- Two of these hold the side plates of a robot's thigh apart, between the joints.
- The plates' inner faces are 94 mm apart.
- Each plate has a round seat for the spacer, 18.2 mm across and 1.5 mm deep.
- An M6 × 16 screw comes through each plate, pulls with 9 kN, and reaches 12.5 mm beyond the floor of the seat.
- The screws are undone whenever the thigh is opened.
- Dry laboratory; 80 a year.

This is a plain strut, so it should need as little machining as possible. Bar of 18 mm drops into the 18.2 mm seats as it comes, and only has to be sawn, faced and tapped. The length is 94 + 2 × 1.5 = 97 mm.

It stays solid, since both ends need full metal round their threads and the whole piece weighs only about 65 g. The M6 threads are 14.5 mm deep, 2 mm more than the screws reach. An engagement of 12.5 mm, twice the screw's diameter, suits aluminium that is screwed more than once.

The end face bears on about 198 mm² round the screw's hole, so 9 kN presses it with 45 MPa. 6061-T6 is ample for that. A 0.4 mm chamfer leads each end into its seat.

The part in OpenSCAD (millimetres):

```openscad
// Thigh spacer.

$fn = 96;

PITCH = 1.0;  // M6
DRILL_POINT = 140;
DRILL_PAST = 3;  // tap drills go three pitches past the thread, where there is room
LEAD = 0.4;  // lead-in chamfer of bores and shaft ends
PLATE_Z = 47;
SPACER_D = 18;
SPACER_SEAT = 1.5;
SCREW = 6;
THREAD = 14.5;
eps = 0.01;

function drill_depth(thread) = thread + DRILL_PAST * PITCH;

function point_of(d) = d / 2 / tan(DRILL_POINT / 2);

// A blind tapped hole that goes down from the origin.
module tapped(d, thread) {
    core = d - PITCH;
    deep = drill_depth(thread);
    rotate_extrude()
        polygon([
            [0, eps],
            [0, -deep - point_of(core)],
            [core / 2, -deep],
            [core / 2, -thread],
            [d / 2, -thread],
            [d / 2, eps]
        ]);
}

// Places children on the two faces at z and -z, each looking outward.
module on_both_sides(z) {
    for (turn = [0, 180])
        rotate([turn, 0, 0])
            translate([0, 0, z])
                children();
}

// A shaft along Z about the origin, tapped at both ends.
module shaft(d, half, screw, thread) {
    difference() {
        rotate_extrude()
            polygon([
                [0, -half],
                [d / 2 - LEAD, -half],
                [d / 2, -half + LEAD],
                [d / 2, half - LEAD],
                [d / 2 - LEAD, half],
                [0, half]
            ]);
        on_both_sides(half)
            tapped(screw, thread);
    }
}

shaft(SPACER_D, PLATE_Z + SPACER_SEAT, SCREW, THREAD);
```
